This link of a welding robot joins the roll drum to the wrist and houses both wrist motors. The drum offers a 150 mm bore, six M5 threads on a 168 mm circle and, at the bottom of that circle, a 5 mm dowel that stands out 7 mm. The wrist's bend axis lies 424 mm ahead of the drum's face. The wrist barrel is 66 mm wide, from 27 mm right to 39 mm left of the roll axis. On its right sits a reducer with an 80 mm pilot and a flange seat 44 mm from the roll axis; on its left a bearing housing with a 54 mm pilot and a seat at 52 mm. Twelve M4 screws on an 88 mm circle hold the reducer, four on a 64 mm circle the housing. The wrist's nose, 47 mm in radius with a rib on its right that stands out to 49 mm, folds 140° both ways. Two motors, 60 mm square and 96 mm long, lie crosswise 200 and 325 mm behind the bend axis, with belts 71 mm right and left. Cables enter along the roll axis. The wrist carries 20 kg and 40 N·m. 600 a year.

Weight here loads every joint behind it, and the shape is hollow with many bosses, so I sand cast it in A356 on one core. The front is a fork with a 70 mm gap, 2 mm clear of the barrel on each side, and both bearing seats are bored in one holding so that they line up. Behind it a bay 84 × 90 mm takes the motors, with 8 mm walls above and below. Each motor enters by a window on its belt's side and is plugged in through one opposite. The belts run just outside the casting. The motor seats, sunk 12 mm into its sides, are long enough for a plate to slide and tighten them. Troughs of 50.5 mm radius above and below let the nose fold fully. The root has a 149.88 mm spigot, 4 mm high, that centres it in the drum, and a 76 mm opening for the cables.

The model, in build123d:

```python
"""Forearm. x runs forward along the roll axis, y to the left and z up; the drum's face is at x = 326, the wrist's bend axis at x = 750."""

import functools
import math
from dataclasses import dataclass
from build123d import *

FOREARM_LENGTH = 750
FRONT, BACK, LEFT, RIGHT, UP, DOWN = (1, 0, 0), (-1, 0, 0), (0, 1, 0), (0, -1, 0), (0, 0, 1), (0, 0, -1)
DRAFT = 1.2
STOCK = 3
LEAD = 0.6
PITCH = {2: 0.4, 3: 0.5, 4: 0.7, 5: 0.8, 6: 1, 8: 1.25, 10: 1.5, 12: 1.75, 16: 2}
CLEAR = {3: 3.4, 4: 4.5, 5: 5.5, 6: 6.6, 8: 9, 10: 11, 12: 13.5, 16: 18}
WIDE_PLAY = 0.12
POINT = math.tan(math.radians(20))
SUNK_HEAD = (17.9, 4.96)  # ISO 10642 M8


def turns(count, first=0):
    return [first + 360 * k / count for k in range(count)]


PILOT_DEEP = 4
SMALL_DOWEL = (5, 14)


@dataclass(frozen=True)
class Wave:
    """Strain wave unit with a crossed roller bearing: output face on z = 0, input toward +z."""
    outside: float
    body: float
    output: float
    flange_from: float
    flange_to: float
    body_to: float
    case_circle: float
    case_screws: int
    case_screw: int
    output_circle: float
    output_screws: int
    output_screw: int
    first_screw: float
    dowel: tuple
    shaft: float
    shaft_to: float
    bore: float


J5_GEAR = Wave(96, 80, 64, 20, 28, 32, 88, 12, 4, 40, 10, 4, 0, (56, 90), 12, 54, 0)
ROLL_BORE = 150
ROOT_X, ROOT_R, ROOT_THICK, ROOT_CIRCLE, ROOT_HOLE = 326, 92, 9, 168, 76
FORE_HALF, FORE_HIGH, FORK_R, FORK_Y, FORK_X = 62, 53, 60, (-29, 41), 668
FORE_ROOM, FORE_RECESS, FORE_WINDOW = (42, 45), (346, 612, 35), (34, 50, 41, 32)  # a motor's windows reach back on its near and its far side, forward, and up
COVER_X = 340
COVER_SCREWS = [(x, z) for x in (349, 470, 591, 694) for z in (-46, 46)] + [(804, 0)]
BEND_LIMIT, SCOOP_X, SCOOP_FROM = 140, 556, 53
BELT_PITCH = 5
PULLEY_TEETH = 20
J5_BELT = 100
J6_BELT = 150
J5_MOTOR_X, J6_MOTOR_X = (FOREARM_LENGTH - (teeth - PULLEY_TEETH) * BELT_PITCH / 2 for teeth in (J5_BELT, J6_BELT))
MOTOR_SEAT, MOTOR_PLATE, PLATE_SCREWS = 50, (120, 64, 5), (95, 44)
TIGHTEN, SLACKEN = 2, 9  # a motor plate slides so far back, and so far toward the wrist, which lets the belt over the pulley's flange
NOSE_R = 47
FORK_MARKS = [(734, 52), (752, 52)]
J5_OUTPUT_Y = -24
CARTRIDGE, CARTRIDGE_FLANGE, CARTRIDGE_CIRCLE, CARTRIDGE_Y = 54, 74, 64, (29, 52, 57)


def plane(at, way):
    """The plane through a point that looks the given way."""
    return Plane(at, x_dir=(0, 0, 1) if way[0] and way[1] else (0, 1, 0) if way[0] else (1, 0, 0), z_dir=way)


def side(y):
    """The side view's plane at y: a sketch on it is drawn in x and z."""
    return Plane.XZ.offset(-y)


def ring(at, way, circle, angles):
    return [plane(at, way).from_local_coords((circle / 2 * math.cos(math.radians(a)), circle / 2 * math.sin(math.radians(a)))) for a in angles]


def grid(at, way, size):
    return [plane(at, way).from_local_coords((u * size[0] / 2, v * size[1] / 2)) for u in (-1, 1) for v in (-1, 1)]


def on_side(points, y):
    return [Vector(x, y, z) for x, z in points]


def shifted(points, way, by):
    return [Vector(p) + Vector(way) * by for p in points]


def outline(points, corner=0, inset=0):
    """A polygon with round corners, drawn in by inset."""
    with BuildSketch() as sketch:
        with BuildLine():
            Polyline(*points, close=True)
        make_face()
        if inset:
            offset(amount=-inset, kind=Kind.INTERSECTION)
        if corner:
            fillet(sketch.vertices(), corner)
    face = sketch.face()
    return face if face.normal_at().Z > 0 else -face


def rectangle(x0, x1, y0, y1, corner=0):
    return outline([(x0, y0), (x1, y0), (x1, y1), (x0, y1)], corner)


def drafted(face, start, *lengths, edge=0, taper=DRAFT):
    """A face drawn out from a plane, to one side or both, with draft and rounded ends."""
    with BuildPart() as part:
        for length in lengths:
            extrude(start * face, amount=abs(length), dir=start.z_dir * math.copysign(1, length), taper=taper)
        if edge:
            ends = [f for f in part.faces().filter_by(GeomType.PLANE) if any(abs(start.to_local_coords(f.center()).Z - n) < 1e-3 for n in lengths)]
            fillet([e for f in ends for e in f.edges()], edge)
    return part.part


def turned(profile, at=(0, 0, 0), way=UP):
    """A body of revolution from (radius, height) points; a third number rounds that corner."""
    with BuildPart() as part:
        with BuildSketch(Plane.XZ) as section:
            with BuildLine():
                Polyline(*[p[:2] for p in profile], close=True)
            make_face()
            for r, z, *corner in profile:
                if corner:
                    fillet(section.vertices().sort_by_distance((r, z, 0))[0], corner[0])
        revolve(axis=Axis.Z)
    return plane(at, way).location * part.part


def tube(bore, outside, z0, z1, at=(0, 0, 0), way=UP):
    return turned([(bore / 2, z0), (outside / 2, z0), (outside / 2, z1), (bore / 2, z1)], at, way)


@dataclass
class Cut:
    """A machined feature. It starts at its places on a face that looks `way`, and clears `above` over them."""
    kind: str
    name: str
    way: tuple
    places: list
    size: object
    depth: float = 0
    above: float = 0
    corner: float = 0
    pitch: float = 0
    point: float = POINT
    path: tuple = ()

    @property
    def core(self):
        return round(self.size - self.pitch, 2)

    @property
    def drilled(self):
        return self.depth + 2.5 * self.pitch

    def shape(self):
        top = self.above + 0.01
        if self.kind in ("pocket", "slot"):
            with BuildPart() as pocket:
                with BuildSketch(Plane.XY.offset(-self.depth)):
                    if self.kind == "slot":
                        SlotOverall(*self.size[::-1], rotation=90)
                    else:
                        RectangleRounded(*self.size, self.corner)
                extrude(amount=self.depth + top)
            return pocket.part
        if self.kind == "track":  # an end mill of this size runs along the path
            with BuildPart() as track:
                with BuildSketch(Plane.XY.offset(-self.depth)):
                    for start, end in zip(self.path, self.path[1:]):
                        SlotCenterPoint((Vector(start) + Vector(end)) / 2, end, self.size)
                extrude(amount=self.depth + top)
            return track.part
        if self.kind == "spigot":  # all between two diameters is cleared; the inner one is left standing
            r, far = self.size[0] / 2, self.size[1] / 2
            return turned([(r, -self.depth), (far, -self.depth), (far, top), (r - LEAD, top), (r - LEAD, 0), (r, -LEAD)])
        if self.kind == "groove":
            return tube(*self.size, -self.depth, top)
        if self.kind == "back":  # cut from behind a flange
            return tube(0, self.size, -self.depth, 0)
        r = self.size / 2
        if self.kind == "tap":
            wall = [(0, -self.drilled - self.core / 2 * POINT), (self.core / 2, -self.drilled), (self.core / 2, -self.depth), (r, -self.depth)]
        elif self.kind == "sink":  # for a countersunk screw
            return turned([(0, -self.depth), (r, -self.depth), (r, r - SUNK_HEAD[0] / 2), (SUNK_HEAD[0] / 2, 0), (SUNK_HEAD[0] / 2, top), (0, top)])
        elif self.kind in ("drill", "ream"):
            wall = [(0, -self.depth - r * self.point), (r, -self.depth)]
        else:
            wall = [(0, -self.depth), (r, -self.depth)]
        mouth = [(r, -LEAD), (r + LEAD, 0), (r + LEAD, top)] if self.kind == "seat" else [(r, top)]
        return turned([*wall, *mouth, (0, top)])


def recess(name, at, way, d, depth=0, above=2 * STOCK):
    """A round pocket, or with no depth a round face."""
    return Cut("round", name, way, [Vector(at)], d, depth, above)


def seat(name, at, way, d, depth):
    """An H7 bore with a lead-in."""
    return Cut("seat", name, way, [Vector(at)], d, depth)


def pocket(name, at, way, size, depth=0, above=2 * STOCK, corner=11):
    return Cut("pocket", name, way, [Vector(at)], size, depth, above, corner)


def drill(name, places, way, d, depth, above=0, point=POINT):
    return Cut("drill", name, way, list(map(Vector, places)), d, depth, above, point=point)


def ream(name, places, way, d, depth, above=0, point=POINT):
    return Cut("ream", name, way, list(map(Vector, places)), d, depth, above, point=point)


def tap(name, places, way, m, depth, pitch=0, above=0):
    return Cut("tap", name, way, list(map(Vector, places)), m, depth, above, pitch=pitch or PITCH[m])


def machine(cuts):
    """Takes the machined features out of the part that is being built."""
    add([plane(p, cut.way).location * tool for cut in cuts for tool in [cut.shape()] for p in cut.places], mode=Mode.SUBTRACT)


ROOT_HOLES = ring((ROOT_X + ROOT_THICK, 0, 0), FRONT, ROOT_CIRCLE, turns(6))
ROOT_DOWEL = Vector(ROOT_X, 0, -ROOT_CIRCLE / 2)
J5_AXIS = Vector(FOREARM_LENGTH, 0, 0)
J5_FLANGE_Y = J5_OUTPUT_Y - J5_GEAR.flange_from
J5_CASE_HOLES = ring(J5_AXIS + (0, J5_FLANGE_Y, 0), RIGHT, J5_GEAR.case_circle, turns(J5_GEAR.case_screws))
CARTRIDGE_HOLES = ring(J5_AXIS + (0, CARTRIDGE_Y[1], 0), LEFT, CARTRIDGE_CIRCLE, turns(4, 45))
WRIST_MOTORS = [(Vector(J5_MOTOR_X, -MOTOR_SEAT, 0), RIGHT), (Vector(J6_MOTOR_X, MOTOR_SEAT, 0), LEFT)]
PLATE_SHIFT = Vector((SLACKEN - TIGHTEN) / 2, 0, 0)  # from a motor to the middle of its plate's screws
ROOT_CUTTER = (50, 6)  # the screws' faces on the root flange are scallops of this size


def forearm_outline(x0, inset=0):
    with BuildSketch() as sketch:
        with Locations((FOREARM_LENGTH, 0)):
            Circle(FORK_R - inset)
        add(rectangle(x0, FOREARM_LENGTH, -FORE_HIGH + inset, FORE_HIGH - inset))
        fillet([v for v in sketch.vertices() if x0 + 1 < v.X < FOREARM_LENGTH], 40)
    return sketch.face()


@functools.cache
def forearm_outside():
    back, front, raw = ROOT_X - PILOT_DEEP - STOCK, ROOT_X + ROOT_THICK + 1, FORE_HALF + STOCK + 1
    with BuildPart() as root:
        add(tube(0, 2 * ROOT_R, back - 5, front + 5, way=FRONT))
        add(drafted(rectangle(back - 2, front + 2, -120, 120), Plane.XY, 100, -100), mode=Mode.INTERSECT)
    with BuildPart() as arm:
        extrude(side(0) * forearm_outline(front - 4), amount=raw + 2, both=True)
        add(turned([(0, front - 4), (77, front - 4), (74, front + 4, 12), (56, front + 22, 40), (48, front + 60), (0, front + 60)], way=FRONT))
        add(drafted(rectangle(300, 900, -raw, raw), Plane.XY, 100, -100), mode=Mode.INTERSECT)
        add(root.part)
        add(drafted(rectangle(FORK_X, 900, *FORK_Y, 10), Plane.XY, 70, -70, taper=-DRAFT), mode=Mode.SUBTRACT)
        for up in (1, -1):  # scoops for the wrist's nose at full bend
            nose = Vector(math.cos(math.radians(BEND_LIMIT)), 0, up * math.sin(math.radians(BEND_LIMIT)))
            with BuildSketch(Plane(J5_AXIS + nose * SCOOP_FROM, x_dir=(0, -up, 0), z_dir=nose)):
                with BuildLine():
                    trough = CenterArc((0, 0), NOSE_R + 3.5, 184, 172)
                    Polyline(trough @ 1, trough @ 1 + (trough % 1) * 70, trough @ 0 - (trough % 0) * 70, trough @ 0)
                make_face()
            extrude(amount=170, dir=nose, mode=Mode.SUBTRACT)
            add(tube(0, 300, -10, 130, (SCOOP_X, 6, up * (FORE_HIGH + 150)), (1, 0, -up * 0.07)), mode=Mode.SUBTRACT)
    return arm.part


@functools.cache
def forearm_room():
    """The motor bay, its windows and the recesses for the motor plates"""
    (half, high), (x0, x1, recess_high) = FORE_ROOM, FORE_RECESS
    with BuildPart() as room:
        extrude(side(0) * outline([(x0, -high), (560, -high), (605, -36), (648, -5), (648, 5), (605, 36), (560, high), (x0, high)], 6), amount=half, both=True)
        fillet(room.edges().filter_by(lambda e: abs(e.center().Y) > half - 1), 4)
        add(tube(0, ROOT_HOLE, ROOT_X - 12, x0 + 5, way=FRONT))
        near, far, ahead, up = FORE_WINDOW
        for (x, _, _), way in WRIST_MOTORS:  # a motor goes in by the near window, and is plugged through the far one
            for behind, hand in ((near, 1), (far, -1)):
                extrude(side(0) * rectangle(x - behind, x + ahead, -up, up, 6), amount=FORE_HALF, dir=Vector(way) * hand)
        for way in (1, -1):
            extrude(side(way * (MOTOR_SEAT + STOCK)) * rectangle(x0 + 12, x1, -recess_high, recess_high, 10), amount=16, dir=(0, way, 0))
    return room.part


def forearm_cuts():
    cuts = [recess("root face", (ROOT_X - PILOT_DEEP, 0, 0), BACK, 2 * ROOT_R + 6, above=8),
            Cut("spigot", "root pilot", BACK, [Vector(ROOT_X - PILOT_DEEP, 0, 0)], (ROLL_BORE - WIDE_PLAY, 2 * ROOT_R + 6), PILOT_DEEP),
            drill("root screws", shifted(ROOT_HOLES, BACK, ROOT_THICK), BACK, CLEAR[5], ROOT_THICK + 2),
            ream("root dowel", [ROOT_DOWEL], BACK, SMALL_DOWEL[0], SMALL_DOWEL[1] / 2 + 0.8),
            Cut("back", "root screw faces", BACK, ring((ROOT_X + ROOT_THICK, 0, 0), FRONT, ROOT_CIRCLE + ROOT_CUTTER[0] - 11, turns(6)), *ROOT_CUTTER)]
    for at, way in WRIST_MOTORS:
        cuts += [pocket("cover face", ((COVER_X + 820) / 2 - 0.5, way[1] * FORE_HALF, 0), way, (821 - COVER_X, 176)),
                 tap("cover screws", on_side(COVER_SCREWS, way[1] * FORE_HALF), way, 4, 8),
                 pocket("motor plate seat", at + PLATE_SHIFT, way, (MOTOR_PLATE[0] + TIGHTEN + SLACKEN + 4, MOTOR_PLATE[1] + 8), above=14, corner=6.5),
                 tap("motor plate screws", grid(at + PLATE_SHIFT, way, PLATE_SCREWS), way, 4, 10)]
    return [*cuts,
            recess("J5 flange recess", J5_AXIS + (0, -FORE_HALF, 0), RIGHT, J5_GEAR.outside + 2, FORE_HALF + J5_FLANGE_Y, 0),
            seat("J5 reducer pilot", J5_AXIS + (0, J5_FLANGE_Y, 0), RIGHT, J5_GEAR.body, FORK_Y[0] - J5_FLANGE_Y + 1),
            tap("J5 case screws", J5_CASE_HOLES, RIGHT, J5_GEAR.case_screw, 10),
            recess("cartridge recess", J5_AXIS + (0, FORE_HALF, 0), LEFT, CARTRIDGE_FLANGE + 2, FORE_HALF - CARTRIDGE_Y[1], 0),
            seat("cartridge pilot", J5_AXIS + (0, CARTRIDGE_Y[1], 0), LEFT, CARTRIDGE, CARTRIDGE_Y[1] - FORK_Y[1] + 1),
            tap("cartridge screws", CARTRIDGE_HOLES, LEFT, 4, 13),
            tap("zeroing jig holes", [(x, y, 3 - FORK_R) for x, y in FORK_MARKS], DOWN, 6, 8, above=4)]


with BuildPart() as arm:
    add(forearm_outside())
    add(forearm_room(), mode=Mode.SUBTRACT)
    machine(forearm_cuts())

result = arm.part
```
